**Background:** To release a tool, two air pistons drive one rod against the nut on a spindle's drawbar. The rod also brings the air that blows the tool taper clean.

**Requirements** (distances run back from the nut, clamped)
- Nut: spins at 18,000 rpm and may sit 2.5 mm further back; keep 1 mm between the end faces. Then push it 8 mm. It has a 14 mm recess, 2 mm deep, and a 9.5 mm air hole.
- Pistons: hubs at 15 to 31 mm (bore 20 mm, 4.5 kN) and 54 to 70 mm (bore 24 mm, 3.2 kN). Both ends of each hub have a 36 mm recess, 3.5 mm deep, for a circlip. The first piston is fitted from ahead, after the rod has entered from behind.
- Guides: 22 H7, with O-rings at 37 and 73.5 mm. No groove may cut these rings in assembly or work.
- Return spring: its collar, 22 mm bore, pushes back with up to 420 N at 118 mm.
- Air: 6 bar, by a G1/8 fitting at about 132 mm.
- One million strokes; 400 rods a year.

The rod is stepped so that its seals are spared. The front piston sits on 20 mm, so its circlip grooves slip through the web's O-ring without touching. The rear one sits on 24 mm, and the O-rings run on plain 22 mm lands ahead of it and behind it. Blended 20° lead-ins bring them on. Only the collar's groove lies on 22 mm, and a foil sleeve covers it in assembly.

The front face rests 4 mm behind the nut, which leaves 1.5 mm when the drawbar sits back. The stroke is therefore 12 mm.

Circlips hold the pistons. The front one passes 4.5 kN to a groove wall of 29 mm², or 155 MPa. That and the blows on the nut ask for case-hardened 16MnCr5, turned from both ends and ground.

A 5 mm hole carries the air to an 8.8 mm nozzle, 6 mm long, which enters the nut with 0.35 mm to spare all round. An O-ring at its root seals in the recess.

CAD program (CadQuery, mm):

```python
"""Push rod.

z runs back from the rod's front face, which rests 4 mm behind the nut.
Names that end in _Z are stations along the spindle, where the clamped nut ends at 362.
"""

import cadquery as cq
from math import radians, tan

G18_D, G18_PITCH, G18_CORE, G18_DEPTH = 9.73, 0.907, 8.8, 8.5
DRILL_POINT = 140
LEAD = 2.5
LEAD_ANGLE = 20
LEAD_TAPER = 2 * tan(radians(LEAD_ANGLE))  # of a seal's lead-in, on the diameter, ISO 3601-2
SLIDE_FIT = 0.06
DRAW_STROKE = 8
TARGET_Z = 326
TARGET_LENGTH = 36
NOZZLE_D = 8.8
NOZZLE = 6
WEB_Z = 394
WEB = 10
PISTON_HUB = 16
ROD_D = 22
ROD_LENGTH = 128
ROD_HOLE = 5
ROD_GAP = 4
PISTON_SEATS = (20, 24)
SEAT_LENGTH = 15
HUB_RECESS = 3.5
CIRCLIP, CIRCLIP_GROOVE, CIRCLIP_ROOT = 1.2, 1.3, {20: 19, 22: 21, 24: 22.9}  # DIN 471
STROKE, ROD_Z = DRAW_STROKE + ROD_GAP, TARGET_Z + TARGET_LENGTH + ROD_GAP
PISTON_Z = (WEB_Z - 1 - PISTON_HUB, WEB_Z + WEB + STROKE)
COLLAR_Z = 477
COLLAR = 3
HUB_CLIPS, COLLAR_CLIP_Z = (HUB_RECESS - CIRCLIP, PISTON_HUB - HUB_RECESS), COLLAR_Z + COLLAR


def turned(*outline):
    """Revolves an outline of (diameter, z) corners."""
    points = [(d / 2, z) for d, z in outline]
    return cq.Workplane("XZ").polyline(points).close().revolve(360, (0, 0), (0, 1))


def groove(d0, d1, z, width):
    return turned((d0, z - width / 2), (d1, z - width / 2), (d1, z + width / 2), (d0, z + width / 2))


d, front, rear = (size - SLIDE_FIT for size in (ROD_D, *PISTON_SEATS))
hubs = [z - ROD_Z for z in PISTON_Z]
foot, middle = hubs[0] + PISTON_HUB, hubs[1] + PISTON_HUB / 2
land = [(d, foot + (d - front) / LEAD_TAPER), (d, ROD_LENGTH - LEAD)]  # the seals run here, and come on by a blended lead-in at each end

rod = (
    turned((0, 0), (front, 0), (front, foot), *land, (d - LEAD * LEAD_TAPER, ROD_LENGTH), (0, ROD_LENGTH))
    .edges("%CIRCLE")
    .filter(lambda e: any(abs(e.Center().z - z) < 0.15 for _, z in land))
    .fillet(2)
    .faces("<Z").edges().chamfer(0.5)
)
rod = rod.union(
    cq.Workplane("XY").workplane(offset=middle - SEAT_LENGTH / 2).circle(rear / 2).extrude(SEAT_LENGTH)
)

# The nozzle hands the blow air to the drawbar
rod = rod.union(turned(
    (0, 0), (0, -NOZZLE), (NOZZLE_D - LEAD * LEAD_TAPER, -NOZZLE), (NOZZLE_D, LEAD - NOZZLE),
    (NOZZLE_D, -2.5), (8, -2.5), (8, 0),
))

for seat, z in zip(PISTON_SEATS, hubs):
    rod = rod.cut(groove(seat - 2.4, seat, z + PISTON_HUB / 2, 2.1))
    for clip in HUB_CLIPS:
        rod = rod.cut(groove(CIRCLIP_ROOT[seat], seat, z + clip + CIRCLIP / 2, CIRCLIP_GROOVE))
rod = rod.cut(groove(CIRCLIP_ROOT[ROD_D], ROD_D, COLLAR_CLIP_Z + CIRCLIP / 2 - ROD_Z, CIRCLIP_GROOVE))

# A hole that ends in a drill's point, with a thread at the mouth
core_end = ROD_LENGTH - G18_DEPTH - 2 * G18_PITCH
thread_end = ROD_LENGTH - G18_DEPTH
rod = rod.cut(turned(
    (0, ROD_LENGTH), (0, core_end - G18_CORE / 2 / tan(radians(DRILL_POINT / 2))), (G18_CORE, core_end),
    (G18_CORE, thread_end), (G18_D, thread_end), (G18_D, ROD_LENGTH),
))
rod = rod.cut(
    cq.Workplane("XY").workplane(offset=-NOZZLE).circle(ROD_HOLE / 2).extrude(NOZZLE + ROD_LENGTH)
)

result = rod
```
